Please design the power button cap for a classroom robot. It passes through the controller's back wall and works a latching switch on the board deep inside.

All depths run inwards from the wall's outer face, on the button's axis:
- Wall: 2 mm thick, with a round hole of 6.8 mm.
- Switch stem: 3 mm square, its end at 13 mm when released. It travels 2.5 mm and latches at 1.5 mm.
- Switch body: its face is at 17.8 mm.
- A screw well, 7.1 mm across, stands with its axis 8.6 mm from the button's.

A child presses with about 2 N, and must be able to push the full travel with a fingertip. The cap must not come out of the hole if someone pulls at it. It goes onto the stem before the board is fitted. Indoor use; 20,000 a year.

The stem ends 13 mm in from the wall's outer face, so the cap is a long plunger: 17.5 mm overall, moulded in ABS. It stands 2.5 mm proud, equal to the switch's travel, so a full press ends flush with the wall.

The shank is 6.4 mm in the 6.8 mm hole. A flange of 8.4 mm sits 0.2 mm behind the wall and stops the cap from being pulled out. It still clears the screw well by about 0.8 mm.

A square socket, 2.92 mm wide and 2 mm deep, grips the 3 mm stem by 0.08 mm. The cap's inner end is at 15 mm. Fully pressed it reaches 17.5 mm, 0.3 mm short of the switch body. A round core continues up the shank and leaves a 1.5 mm end skin, because a solid 6.4 mm plunger would sink as it cools. Socket and hollow come from one straight pin.

The part in build123d (millimetres):

```python
"""Button. The wall's outer face lies at z = -18, and z runs inwards, so a depth in the brief is z + 18."""

from math import radians, tan
from build123d import *

DRAFT = 0.6
RUN = 0.2  # between the wall and the flange
CASE_D = 36
CASE_EDGE = 0.8
BACK = -CASE_D / 2
FIT = 0.1  # the round core is this much narrower than the socket
GRIP = 0.08  # interference of what is pushed on by hand
WALL, THIN_WALL, RIB = 2, 1.5, 1.2
BOARD_X = 7
BUTTON_D = 6.4
BUTTON_FLANGE_D = 8.4
BUTTON_SOCKET = 2
SWITCH_OUT = 12
SWITCH_STEM = 3
SWITCH_TRAVEL = 2.5


def post(d, z0, z1, draft=DRAFT, end_r=0):
    """A round boss or core, d across at z0 and drafted toward z1, where its edge may be rounded."""
    end = d / 2 - abs(z1 - z0) * tan(radians(draft))
    with BuildPart() as part:
        with BuildSketch(Plane.XZ) as section:
            Polygon((0, z0), (d / 2, z0), (end, z1), (0, z1), align=None)
            if end_r:
                fillet(section.vertices().sort_by_distance((end, z1))[0], end_r)
        revolve(axis=Axis.Z)
    return part.part


def pad(w, y0, y1, z0, z1, r=0, draft=DRAFT, end_r=0):
    """A rib, pad or pocket, w wide from y0 to y1 at z0 and drafted toward z1, where its edges may be rounded."""
    with BuildPart() as part:
        with BuildSketch(), Locations((0, (y0 + y1) / 2)):
            RectangleRounded(w, y1 - y0, r) if r else Rectangle(w, y1 - y0)
        extrude(amount=abs(z1 - z0), taper=draft)
        if end_r:
            fillet(part.edges().group_by(Axis.Z)[-1], end_r)
        if z1 < z0:
            mirror(about=Plane.XY, mode=Mode.REPLACE)
    return part.part.moved(Pos(0, 0, z0))


stem_top, flange = BOARD_X - SWITCH_OUT, BACK + WALL + RUN
with BuildPart() as part:
    add(post(BUTTON_D, flange, BACK - SWITCH_TRAVEL))
    fillet(part.edges().filter_by(GeomType.CIRCLE).sort_by(Axis.Z)[0], CASE_EDGE)
    add(post(BUTTON_FLANGE_D, flange, flange + RIB, 0))
    add(post(BUTTON_D, flange + RIB, stem_top + BUTTON_SOCKET))
    grip = SWITCH_STEM - GRIP
    add(pad(grip, -grip / 2, grip / 2, stem_top, stem_top + BUTTON_SOCKET, draft=0), mode=Mode.SUBTRACT)
    add(post(grip - FIT, stem_top, BACK - SWITCH_TRAVEL + THIN_WALL), mode=Mode.SUBTRACT)

result = part.part
```
